Inside a transformer's low-voltage coil, upright sticks keep an air duct open between two packs of copper foil. This part closes the duct's outer side and is the bed for the outer pack.

- The coil is oval: half circles about two centres 120 apart (y = ±60), with straight sides. The sticks' outer faces lie at a radius of 108.
- The oval's end at +y, on the transformer's low-voltage (LV) side, has a flat, 4 below the crown.
- The foil, 440 high and centred on the coil's height, crosses the duct through this part on the straight side at +x, near y = 9. With its insulation it is 2 thick and crosses at 60° to the x axis.
- The coil is 480 high. Liquid resin is later potted over the outer pack's ends and must not run into the duct.
- Class F temperature; 900 a year.

The part must be thin, follow an oval with a flat and carry foil that is wound tight over it. I wind it from prepreg straight over the sticks and cure it with the coil, so it needs no separate mould and takes the sticks' true shape. It is 0.5 thick.

It runs the coil's full 480, past the foil's ends. That makes it the dam for the resin potted over the outer pack.

The foil gets through by a slot that follows its 60° slant. The slot is as high as the foil, 440, and no higher. So 20 mm of closed sheet remain above and below it, and the dam is unbroken all round where the resin is poured.

The part in CadQuery (millimetres):

```python
"""Outer duct sheet."""

import cadquery as cq

COIL_H = 480
OVAL = 60
LV_R = 90
LV_PACK = 7.5
LV_DUCT = 10
FOIL_H = 440
DUCT_SHEET = 0.5  # on both faces of the duct
LV_FLAT, FLAT_BLEND = 4, 10  # the mandrel's flat under the lead bars
CROSSING_T, CROSSING_ANGLE = 2, 60  # the foil and its insulation, where they cross the duct
DUCT_R = LV_R + LV_PACK + DUCT_SHEET + LV_DUCT / 2
OUTER_PACK_R = DUCT_R + LV_DUCT / 2 + DUCT_SHEET


def oval(r, flat):
    """A coil's outline over its full height, with a flat at y = flat on the LV side."""
    above_flat = (
        cq.Workplane("XY")
        .box(2 * r, r, COIL_H, centered=(True, False, True))
        .translate((0, flat, 0))
    )
    return (
        cq.Workplane("XY")
        .workplane(offset=-COIL_H / 2)
        .slot2D(2 * OVAL + 2 * r, 2 * r, 90)
        .extrude(COIL_H)
        .cut(above_flat)
        .edges("|Z and >Y")
        .fillet(FLAT_BLEND)
    )


def foil_crossing():
    """Where the foil crosses the duct."""
    return (
        cq.Workplane("XY")
        .box(3 * LV_DUCT, CROSSING_T, FOIL_H)
        .rotate((0, 0, 0), (0, 0, 1), CROSSING_ANGLE)
        .translate((DUCT_R, 0, 0))
    )


r = OUTER_PACK_R - DUCT_SHEET

result = (
    oval(OUTER_PACK_R, OVAL + OUTER_PACK_R - LV_FLAT)
    .cut(oval(r, OVAL + r - LV_FLAT))
    .cut(foil_crossing())
)
```
